- The hub on which a tracked vehicle's suspension arm swings, up to 16°.
- Pin: 25 mm, with 115.4 mm between the faces that hold the hub endways.
- Bushes: one pushed into each end, sintered bronze, 32 outside, going 16.5 mm deep. Each has a flange 39 across and 3.5 thick that bears on the hub's end.
- Arm: one or two mild steel plates, 8 to 13 mm thick, between 34 and 50 mm from the hub's middle. Their holes will be cut to suit.
- Grease comes in through an M6 nipple, midway along.
- Load: 2.8 kN across the pin, from spring and wheel together.
- Room: 50 mm across.
- Mud, water and grit.
- Needed: 600 a year.

Length follows from the pin: 115.4 less two flanges of 3.5 leaves 108.4. I make the tube 108 long, for 0.4 mm of end play.

The outside is 40 mm, so the end face backs the whole 39 mm flange. With a 32 bore the wall is 4 mm, enough for four turns of the M6 nipple's thread. The load is mild: shared by two bushes, 2.8 kN presses them with 1,400 / (25 × 20) = 2.8 MPa.

S235 tube welds to the arm's plates without special care. It is turned to length and tapped first. The bore is reamed only after welding, since the heat pulls it out of round and both bushes must line up on one pin. The 75 mm of bore between the bushes stays open and holds the grease.

The model, in FreeCAD:

```python
"""Pivot tube."""

import FreeCAD as App
import Part
from FreeCAD import Vector

EDGE = 0.5  # lead-in chamfer
PIVOT_TUBE = (40, 108)
PIVOT_BUSH = (25, 32, 20, 39, 3.5)


def turned(z, outside, bore, edge=EDGE):
    """A round piece with a bore, from z upward, chamfered at both ends. outside: (diameter, length)."""
    diameter, length = outside
    r_out, r_in, top = diameter / 2, bore / 2, z + length
    points = [
        Vector(r_in + edge, 0, z),
        Vector(r_out - edge, 0, z),
        Vector(r_out, 0, z + edge),
        Vector(r_out, 0, top - edge),
        Vector(r_out - edge, 0, top),
        Vector(r_in + edge, 0, top),
        Vector(r_in, 0, top - edge),
        Vector(r_in, 0, z + edge),
    ]
    section = Part.Face(Part.makePolygon(points + points[:1]))
    return section.revolve(Vector(0, 0, 0), Vector(0, 0, 1), 360)


TUBE_NIPPLE = Vector(PIVOT_TUBE[0] / 2, 0, 0)

tube = turned(-PIVOT_TUBE[1] / 2, PIVOT_TUBE, PIVOT_BUSH[1])
# 8 deep, starting 1 outside the tube
hole = Part.makeCylinder(6 / 2, 8 + 1, TUBE_NIPPLE + Vector(1, 0, 0), Vector(-1, 0, 0))

result = tube.cut(hole)
Part.show(result)
```
